- Carries cooling water through a 10 mm aluminium plate that chills 200 mm wafers from 200 to 25 °C.
- Datum: wafer centre on the plate's top face; x runs to the plate's free end, z down.
- The plate spans x -292 to 114 and y ±111, and travels 1.5 mm above other parts.
- Keep clear of two slots that run out at the free end: y 13 to 18 from x -31, and y -33.5 to -28.5 from x -4.
- Clear six 4 mm ball seats, 3.9 mm deep with 1.2 mm vents through the plate, at radius 81, and six M3 through holes at radius 107, both every 60° from the x axis.
- 6 mm twin-ferrule elbows take the ends, pointing down, at (-224, -21, 68) and (-218, -41, 68).
- Water: 23 °C, 1.5 l/min, 0.3 MPa.
- 400 a year; simple formers are available.

A joint under the wafer could leak beside it, so one length of 316 tube, 6 x 0.8 mm and about 1.6 m long, runs from elbow to elbow. In its 4.4 mm bore the water moves at 25,000/15.2 = 1,640 mm/s. That is turbulent, so it takes up heat well.

The route must not cut the slots. One loop, 24 mm wide, reaches in between them, and every crossing lies behind their closed ends. It also goes round the ball seats, which reach 3.9 mm down where the tube begins at 3 mm.

The tube's axis lies 6 mm below the plate's top. Its underside then stays 1 mm inside the plate, and nothing hangs into the 1.5 mm gap.

All 16 bends are right angles of 12 mm radius, so one former makes them. The first and the last turn the ends down to the elbows.

CAD program (FreeCAD, mm):

```python
"""Water tube. The brief's datum, the wafer centre on the plate's top face, lies at (396, 0, 50) here; z runs down."""

import math

import FreeCAD as App
import Part
from FreeCAD import Vector


def at_z(z, spots):
    return [(x, y, z) for x, y in spots]


CHILL_Z = (50, 60)
TUBE_D, TUBE_WALL, TUBE_BEND = 6, 0.8, 12
TUBE_COVER = 1  # of epoxy under the tube, which lies in a groove in the plate's underside
TUBE_Z = CHILL_Z[1] - TUBE_COVER - TUBE_D / 2
ELBOW_Z = 130
ELBOW_SOCKET = 12
RISERS = [(172, -21), (178, -41)]
SERPENTINE = [(262, -21), (262, 84), (485, 84), (485, 48), (315, 48), (315, 4), (468, 4), (468, -20),
              (315, -20), (315, -44), (485, -44), (485, -84), (262, -84), (262, -41)]
BED_LINE = [RISERS[0], *SERPENTINE, RISERS[1]]
WATER_LINE = [(*RISERS[0], ELBOW_Z - ELBOW_SOCKET), *at_z(TUBE_Z, BED_LINE), (*RISERS[1], ELBOW_Z - ELBOW_SOCKET)]


def bent(points, radii):
    """A wire through points, each corner rounded by its radius."""
    points, corners = [Vector(*p) for p in points], []
    for k, (corner, radius) in enumerate(zip(points, radii)):
        if not radius:
            corners.append([corner])
            continue
        before = (points[k - 1] - corner).normalize()
        after = (points[k + 1] - corner).normalize()
        half = before.getAngle(after) / 2
        reach, rise = radius / math.tan(half), radius / math.sin(half) - radius
        corners.append([corner + before * reach, corner + (before + after).normalize() * rise, corner + after * reach])
    edges = []
    for this, following in zip(corners, corners[1:] + [None]):
        if len(this) == 3:
            edges.append(Part.Arc(*this).toShape())
        if following and (following[0] - this[-1]).Length > 1e-6:
            edges.append(Part.LineSegment(this[-1], following[0]).toShape())
    return Part.Wire(edges)


def tube(d, wall, points, radius):
    path = bent(points, [0, *[radius] * (len(points) - 2), 0])
    start = Vector(*points[0])
    direction = Vector(*points[1]) - start
    outer, inner = (
        path.makePipeShell([Part.Wire([Part.makeCircle(r, start, direction)])], True, False)
        for r in (d / 2, d / 2 - wall)
    )
    return outer.cut(inner)


result = tube(TUBE_D, TUBE_WALL, WATER_LINE, TUBE_BEND)
Part.show(result)
```
